A potentiometer reads the angle of a slow output shaft through a pair of gears. This part is the gear on the potentiometer.

Datum: the inner face of the driving gear, z toward the potentiometer.
- Driving gear: module 1, 30 teeth, 20° pressure angle, z 0 to 6. It turns through 261°.
- Distance between axes: 36 mm.
- Potentiometer: 340° of travel. Its 6 mm shaft reaches back to z 0 and has a flat, 4.5 mm across, from z 0 to 12. Its mounting bush begins at z 14.
- A fixed barrel of 50 mm diameter surrounds the driving gear's axis. It is open only from z −1 to 8.
- Load: the potentiometer's friction.
- The gear must not slip on its shaft, since the force limit relies on the reading.
- Quantity: 400 a year.

The centre distance sets the tooth count: 2 × 36 / 1 − 30 = 42. The potentiometer then turns 261 × 30 / 42 = 186°, well within its 340°, so mid-travel need not be set exactly.

The load is tiny, so 6061 aluminium will do. The blank is turned, then hobbed. The teeth are 5 mm wide against the driver's 6 mm, which leaves 0.5 mm for axial error at each side. They are thinned by 0.08 mm for running clearance.

The fixing needs a hub outside the barrel's window. The barrel's surface is 36 − 25 = 11 mm from this axis, so a 19 mm hub clears it by 1.5 mm. The hub brings the length to 11 mm. An M3 set screw through it bears on the shaft's flat, so the gear is held by shape as well as friction. Thread lock keeps the screw from working loose.

CAD program (FreeCAD, mm):

```python
"""Sensor gear. Its z 0 is the inner face of its teeth, which stands at z 0.5 from the brief's datum."""

import math
import FreeCAD as App
import Part
from FreeCAD import Vector

LEAD_IN = 0.5  # chamfer of the bore and the rim at the hub's end
PRESSURE_ANGLE = 20
BACKLASH = 0.08
SENSOR_MODULE = 1
SENSOR_TEETH = 42
SENSOR_W, SENSOR_HUB_D, SENSOR_HUB_LEN, SENSOR_SCREW_AT = 5, 19, 11, 8
POT_SHAFT = 6


def sin(degrees):
    return math.sin(math.radians(degrees))


def cos(degrees):
    return math.cos(math.radians(degrees))


def gear_outline(module, teeth):
    """Involute teeth, the first on the +x axis."""
    pitch = module * teeth / 2
    base, root, tip = pitch * cos(PRESSURE_ANGLE), pitch - 1.25 * module, pitch + module

    def involute(radius):
        roll = math.acos(min(1, base / radius))
        return math.degrees(math.tan(roll) - roll)

    def polar(radius, angle):
        return Vector(radius * cos(angle), radius * sin(angle), 0)

    def flank(radius, tooth, side):
        half = 90 / teeth - math.degrees(BACKLASH / 2 / pitch) + involute(pitch) - involute(radius)
        return polar(radius, tooth * 360 / teeth + side * half)

    edges = []
    for tooth in range(teeth):
        tip_middle = polar(tip, tooth * 360 / teeth)
        root_middle = polar(root, (tooth + 0.5) * 360 / teeth)
        edges += [
            Part.Arc(*[flank(radius, tooth, -1) for radius in (root, pitch, tip)]).toShape(),
            Part.Arc(flank(tip, tooth, -1), tip_middle, flank(tip, tooth, 1)).toShape(),
            Part.Arc(*[flank(radius, tooth, 1) for radius in (tip, pitch, root)]).toShape(),
            Part.Arc(flank(root, tooth, 1), root_middle, flank(root, tooth + 1, -1)).toShape(),
        ]
    return Part.Face(Part.Wire(edges))


part = gear_outline(SENSOR_MODULE, SENSOR_TEETH).extrude(Vector(0, 0, SENSOR_W))
hub = Part.makeCylinder(SENSOR_HUB_D / 2, SENSOR_HUB_LEN - SENSOR_W, Vector(0, 0, SENSOR_W))
part = part.fuse(hub).removeSplitter()
part = part.cut(Part.makeCylinder(POT_SHAFT / 2, SENSOR_HUB_LEN + 2, Vector(0, 0, -1)))

rims = [e for e in part.Edges if abs(e.CenterOfMass.z - SENSOR_HUB_LEN) < 0.001]
part = part.makeChamfer(LEAD_IN, rims)

screw = Part.makeCylinder(3 / 2, SENSOR_HUB_D, Vector(0, 0, SENSOR_SCREW_AT), Vector(0, -1, 0))  # M3
result = part.cut(screw)
Part.show(result)
```
